The control unit of a training cell is a tray that slides out to the front. Your part closes its top and both sides, and must come off for lessons on the wiring.

Datum: the tray's underside, its midline and the rear of its front plate. The tray is 433 mm wide outside and 381 mm long. Its sides are only 22 mm high, with M4 nuts behind them at 14 mm height, 60 and 320 mm from the front plate. The rear wall is 88.5 mm high. Two fans reach up to 85 mm. The unit slides between runners whose inner faces are 221.5 mm from the midline, through an opening whose top edge is at 93 mm.

An M4 earth stud is needed in the top, 30 mm left of the midline and 335 mm back. On the bench, a 3 kg laptop may lie on the unit. 40 a year.

Low tray sides mean that the lid itself forms the side walls: once it is off, the wiring is open from three directions. One sheet of DC01, cut by laser and folded twice, does that without a weld.

It is 436 mm wide outside, so its sides lie against the tray, and 90 mm high over the tray's underside. The sides stop 4 mm above that underside, clear of the tray's lower bends. Button heads 2.2 mm high still pass the runners with 1.3 mm to spare.

The laptop sets the thickness. With 30 N spread over a 433 mm span, 1.5 mm steel sags about 1.4 mm, and the fans are 3.5 mm below. A 1 mm sheet would sag nearly 5 mm in the middle and leave less than 1 mm over the fans.

Four 4.5 mm holes in the sides take the M4 screws, and a fifth in the top takes the earth stud. The lid is powder coated, which would insulate it from its earth, so a toothed contact washer between the lid's inner face and the earth lug bites through to the steel.

The part in OpenSCAD (millimetres):

```openscad
// Box lid.

$fn = 96;

FOOT_BOLT = 36;
CART_W = 870;
BAR = 40;  // slotted profile, slot 8
PANEL_T = 4;
SHEET = 2;
TRAY_W = 433;
TRAY_H = 90;
LID_T = 1.5;
TRAY_L = CART_W / 2 + PANEL_T - FOOT_BOLT - BAR / 2 - SHEET;
LID_SCREWS = [60, 320];
LID_BOND_AT = [-30, 335];
LID_SCREW_D = 4.5;  // clearance for M4
LID_SCREW_Z = 14;

LID_W = TRAY_W + 2 * LID_T;
LID_LOW = 4;
LID_FRONT = 0.5;

eps = 0.1;

// A rectangle from low to top with its two upper corners rounded.
module arch(width, low, top, radius) {
    hull() {
        translate([-width / 2, low])
            square([width, top - radius - low]);
        for (side = [-1, 1])
            translate([side * (width / 2 - radius), top - radius])
                circle(r = radius);
    }
}

// The section of the bent sheet; the inside radius is one thickness.
module bent_strip() {
    difference() {
        arch(LID_W, LID_LOW, TRAY_H, 2 * LID_T);
        arch(LID_W - 2 * LID_T, LID_LOW - eps, TRAY_H - LID_T, LID_T);
    }
}

difference() {
    translate([0, TRAY_L, 0])
        rotate([90, 0, 0])
            linear_extrude(height = TRAY_L - LID_FRONT)
                bent_strip();

    // screw holes through both sides
    for (y = LID_SCREWS)
        translate([0, y, LID_SCREW_Z])
            rotate([0, 90, 0])
                cylinder(d = LID_SCREW_D, h = LID_W + 2 * eps, center = true);

    // bonding hole in the top
    translate([LID_BOND_AT[0], LID_BOND_AT[1], TRAY_H - LID_T - eps])
        cylinder(d = LID_SCREW_D, h = LID_T + 2 * eps);
}
```
